Helpers steer and steady a walker by two posts behind the patient's hips, and each post needs a handhold on its top. The post is a 25.4 mm square aluminium tube with 2 mm walls and 3 mm corners, leaning 11° to the rear; its cut end is square to its axis. On the patient's right, 9 mm below that end, each post has a 3.3 mm pilot hole for a 4.2 mm tapping screw. The hand should lie level and along the direction of travel, mostly behind the post. Allow for 100 N in any direction at the handhold's far end. It is touched all day indoors and wiped clean. The yearly need is 40.

A level grip on a leaning post needs a socket at 11° inside a rounded body. Printing in nylon powder makes that in one piece without a mould, which 40 a year wouldn't repay; paint gives it a surface that wipes clean.

The body is 124 mm long, 34 mm wide and about 36 mm high, with 6 mm rounding along both sides. It reaches some 86 mm behind the middle of the post's top and 38 mm ahead. Some 75 mm lie clear behind the post, so most of a hand, which is about 85 mm broad, fits there. The underside runs straight on to the rear end, so fingers can close round the body. A hooked tongue under that end would leave a slot only about 10 mm high, in which they couldn't close and one could jam.

The socket is 26 mm square, 0.6 mm over the post, and leaves 4 mm walls at the sides. It grips the top 18 mm or so of the post. 100 N at the rear end turns the grip with 8.6 N m, which the socket's walls and roof pass to the post. One 4.2 mm tapping screw from the side stops it from lifting off. Hands touch that side, and a pan head, 3.4 mm high, would stand 1.4 mm proud of a seat 2 mm deep. So the screw is a countersunk one, 4.2 x 13, in a 90° countersink 10 mm across. Its head is at most 8.4 mm across its blunted rim, but its cone, carried on to the head's top, would be up to 9.4 mm across. So the head lies at least 0.3 mm below the side, and 1.3 mm of the wall is left below the cone.

The model, in OpenSCAD:

```openscad
// Post grip. x runs to the patient's left from the grip's middle, y to the rear from the drive wheels' axis, z up from the floor.

$fn = 96;

TAPPING_CLEAR = 4.6;
TAPPING_SINK = 10;  // mouth of the 90 degree countersink
TUBE_R = 3;
POST = 25.4;
POST_L = 462;
POST_LEAN = 11;
POST_Y = 78;
POST_Z = 169;
GRIP_SCREW_Z = 453;
GRIP_W = 34;
GRIP = [[128, 604, 14], [252, 606, 8], [252, 640, 24], [128, 640, 16]];  // y, z, radius
GRIP_ROUND = 6;

function unit(v) = v / norm(v);
function yz(k) = [GRIP[k % 4][0], GRIP[k % 4][1]];

// Centre of the arc of radius r that rounds a corner.
function corner_centre(before, at, after, r) =
    let (u = unit(before - at), v = unit(after - at), half = acos(u * v) / 2)
    at + unit(u + v) * r / sin(half);

// A sector across the grip's width, from one side of a corner to the next, with both rims rounded.
module rounded_corner(before, at, after, r) {
    along = at - before;
    turn = 180 - acos(unit(before - at) * unit(after - at));
    translate(corner_centre(before, at, after, r))
        rotate(atan2(along[1], along[0]) - 90)
            rotate_extrude(angle = turn)
                intersection() {
                    offset(r = GRIP_ROUND)
                        square([2 * (r - GRIP_ROUND), GRIP_W - 2 * GRIP_ROUND], center = true);
                    translate([0, -GRIP_W])
                        square([2 * r, 2 * GRIP_W]);
                }
}

module grip() {
    rotate([90, 0, 90])
        hull()
            for (k = [0:3])
                rounded_corner(yz(k + 3), yz(k), yz(k + 1), GRIP[k][2]);
}

module post_socket() {
    translate([0, 0, POST_L - 50])
        linear_extrude(50)
            offset(r = TUBE_R)
                square(POST + 0.6 - 2 * TUBE_R, center = true);
}

module screw_hole() {
    translate([0, 0, GRIP_SCREW_Z])
        rotate([0, 90, 0]) {
            translate([0, 0, -GRIP_W])
                cylinder(d = TAPPING_CLEAR, h = GRIP_W);
            translate([0, 0, -GRIP_W / 2 - 1])  // the cone starts 1 mm outside the grip
                cylinder(r1 = TAPPING_SINK / 2 + 1, r2 = 0, h = TAPPING_SINK / 2 + 1);
        }
}

difference() {
    grip();
    translate([0, POST_Y, POST_Z])
        rotate([-POST_LEAN, 0, 0]) {
            post_socket();
            screw_hole();
        }
}
```
